- Holds a flooded electric motor in the middle of a thruster duct.
- Datum: the motor's axis, y forward from the propeller's plane.
- A steel bearing tube, 11.96 mm across with a flat 5.3 mm from the axis, ends at y = 28 in a flange of 14 × 1.5 mm.
- The winding ends at y = 13. The magnets that spin round it, 27.8 mm across inside, end there too. The spinning hub, 40 mm across, ends at y = 15 in an open mouth, at least 36.3 mm across inside.
- The duct's throat is 84 mm. Its four seats face forward at y = 12, on the diagonals, in pockets 9.4 mm wide with M3 threads at 47.5 mm radius.
- A 40 mm nose cone meets it at y = 28, with two M3 screws at x = ±14, in knurled inserts 4 mm long that are set hot in 4 mm holes.
- A 6.3 mm lead arrives 12.3 mm above the axis. Its 4.3 mm core bundle reaches the winding at 10.7 mm.
- Loads: 60 N along the axis, 0.7 N m about it. If the strut's foot breaks on grounding, the thruster hangs by its lead, with about 4 N. Seawater, sand, weed.
- 120 a year.

Water must flow past, so the base is a 40 mm disc on four thin arms. Each arm is 3.5 mm thick across the flow and about 10 mm deep at its root, along the thrust. A quarter of 60 N at 27.5 mm bends it with less than 7 MPa. The 0.7 N m puts 3.7 N on each screw, across the arm's thin side, and adds about 5 MPa. The worst corner sees about 12 MPa, where sintered nylon breaks at about 45 MPa.

The boss takes the bearing tube with 0.12 mm all round for adhesive, and a flat in the bore stops it turning. The disc's rim reaches back to y = 16, which leaves a 1 mm gap to the spinning hub and keeps broad weed out. Thin strands and sand still pass.

A stepped well, 8.4 mm wide round the lead and 5.6 mm round the cores, is filled with potting. It seals the lead and holds it by adhesion. The hanging thruster's 4 N on 158 mm² of sheath is only 0.03 MPa, but waves jerk it much harder, so sheath and well are roughened first. The well's wall stops at y = 14, 1 mm short of the winding, and resin would run out there: dam that gap with putty before pouring, and take the putty off before the rotor goes on.

At 120 a year a mould would not pay back. Sintered nylon builds arms, well and keyed bore in one piece, with the axis upright.

CAD program (CadQuery, mm):

```python
"""Motor base. Boss, web, four arms and the lead's well"""

import cadquery as cq

SIDES = (-1, 1)  # x runs across to starboard, y forward, z up
THROAT_R = 42
POD_R = 20
ARM_SEAT, ARM_PAD, ARM_SCREW_R = 12, 4, 47.5
BASE_AFT, BASE_WEB, BASE_FORE, BOSS_R = 16, 22, 28, 7.7
BEARING_TUBE_D = 11.96
TUBE_FLAT = 5.3
TUBE_FLANGE = (14, 1.5)
NOSE_SCREW_X = 14
MOTOR_FORE = 13
LEAD_R = 12.3
CORE_R = 10.7
SHEATH_END = 20
WELL_D = 8.4
WELL_NECK = 5.6
INSERT_HOLE = {3: 4, 4: 5}


def along_y(x, y, z):
    """A workplane at the point, facing forward."""
    return cq.Workplane("ZX", origin=(x, y, z))


def lead_well(wall, start, end):
    """Along y: wide round the sheath, and narrow round the cores, where its bore lies inside the magnets' circle."""
    step = BASE_AFT + 1.5 - wall
    sheath = along_y(0, step, LEAD_R).circle(WELL_D / 2 + wall).extrude(end - step)
    cores = along_y(0, start, CORE_R).circle(WELL_NECK / 2 + wall).extrude(SHEATH_END - start)
    return sheath.union(cores)


r, (flange, thick) = BEARING_TUBE_D / 2 + 0.12, TUBE_FLANGE
base = (
    cq.Workplane("XY")
    .polyline([(r, MOTOR_FORE), (BOSS_R, MOTOR_FORE), (BOSS_R, BASE_WEB), (POD_R - 2.5, BASE_WEB), (POD_R - 2.5, BASE_AFT), (POD_R, BASE_AFT), (POD_R, BASE_FORE),
               (flange / 2 + 0.2, BASE_FORE), (flange / 2 + 0.2, BASE_FORE - thick), (r, BASE_FORE - thick)])
    .close()
    .revolve(360, (0, 0, 0), (0, 1, 0))
)
tube_flat = cq.Workplane("XY", origin=(0, MOTOR_FORE, -TUBE_FLAT - 0.12 - 1)).box(
    7, BASE_FORE - thick - MOTOR_FORE, 1, centered=(True, False, False)
)
base = base.union(tube_flat)

pad = cq.Workplane("XY", origin=(THROAT_R + 1, ARM_SEAT, 0)).box(8.3, ARM_PAD, 9, centered=(False, False, True))
arm = (
    cq.Workplane("XY")
    .polyline([(POD_R - 1, BASE_FORE - 1), (POD_R - 1, BASE_AFT + 0.5), (THROAT_R + 1, ARM_SEAT), (THROAT_R + 2, ARM_SEAT), (THROAT_R + 2, ARM_SEAT + 6)])
    .close()
    .extrude(1.75, both=True)
    .union(pad)
    .cut(along_y(ARM_SCREW_R, ARM_SEAT + ARM_PAD, 0).circle(1.7).extrude(-(ARM_PAD + 1)))
)
for k in range(4):
    base = base.union(arm.rotate((0, 0, 0), (0, 1, 0), 45 + 90 * k))

base = base.union(lead_well(1.5, MOTOR_FORE + 1, BASE_WEB))
base = base.cut(lead_well(0, MOTOR_FORE, BASE_FORE))
for s in SIDES:
    base = base.cut(along_y(s * NOSE_SCREW_X, BASE_FORE, 0).circle(INSERT_HOLE[3] / 2).extrude(-8))

result = base
```
